A helmet's chin fastening has two lengths, and this is the plain one, which passes through the buckle. It is held inside the skull by a 4 mm rivet on the wearer's right and runs about 180 mm along the jaw to the middle of the chin, where a buckle for 16 mm straps, with a 2 mm tongue, hangs from the other side. It must adjust over at least 60 mm and carry 67 N, against bare skin and sweat. The yearly number is 600.

Leather bends round the jaw, bears skin contact and needs no edging. The strap is 16 mm wide to suit the buckle and 2 mm thick, cut with its holes on a steel-rule die, then damped and shaped to cheek and chin.

Eight 5 mm holes at 11 mm give 77 mm of adjustment, from 39 mm before the middle of the chin to 38 mm past it. The strap runs on 20 mm beyond the last hole, so there is an end to pull on.

Across a hole, (16 - 5) × 2 = 22 mm² remains, and 67 N puts 3 MPa on it, which is light for leather. The 4.2 mm rivet hole sits 8 mm from the end, two rivet diameters, so that the rivet does not tear out.

CAD program (OpenSCAD, mm):

```openscad
// Billet.

$fn = 96;

SHEET = 1.5;
SKULL_X = 101.187;  // the skull's outside at the strap's rivet
RIVET_HOLE = 4.2;
SLACK = 0.1;  // between the skull's inside and the leather, which in truth the rivet draws together
STRAP_W = 16;
LEATHER = 2;
STRAP_END = 8;
CHEEK_R = 30;
CHIN_R = 45;
STRAP_TURN = 14;
STRAP_RUN = 68;
BILLET = 58;
TONGUE_HOLES = 8;
TONGUE_HOLE = 5;
TONGUE_AT = 39;  // the tightest, before the middle
TONGUE_PITCH = 11;

STRAP_X = SKULL_X - SHEET - SLACK - LEATHER / 2;

// centres of the bends at the cheek and the chin
cheek = [STRAP_X - CHEEK_R, -STRAP_END];
chin = cheek
    + (CHEEK_R - CHIN_R) * [cos(STRAP_TURN), -sin(STRAP_TURN)]
    - STRAP_RUN * [sin(STRAP_TURN), cos(STRAP_TURN)];

function bend(centre, r, from, to) =
    [for (a = [from:1:to]) centre + r * [cos(a), -sin(a)]];

// the strap's middle from its rivet, down the cheek and under the chin, moved outwards by d
function line(d) = concat(
    [[STRAP_X + d, STRAP_END]],
    bend(cheek, CHEEK_R + d, 0, STRAP_TURN),
    bend(chin, CHIN_R + d, STRAP_TURN, 90),
    [[-BILLET, chin.y - CHIN_R - d]]
);

function reversed(points) = [for (i = [len(points) - 1:-1:0]) points[i]];

module band() {
    linear_extrude(STRAP_W, center = true)
        polygon(concat(line(LEATHER / 2), reversed(line(-LEATHER / 2))));
}

module rivet_hole() {
    rotate([0, 90, 0])
        cylinder(h = STRAP_X + LEATHER, d = RIVET_HOLE);
}

module tongue_holes() {
    for (i = [0:TONGUE_HOLES - 1])
        translate([TONGUE_AT - i * TONGUE_PITCH, 0, 0])
            rotate([90, 0, 0])
                cylinder(h = 150, d = TONGUE_HOLE);
}

difference() {
    band();
    rivet_hole();
    tongue_holes();
}
```
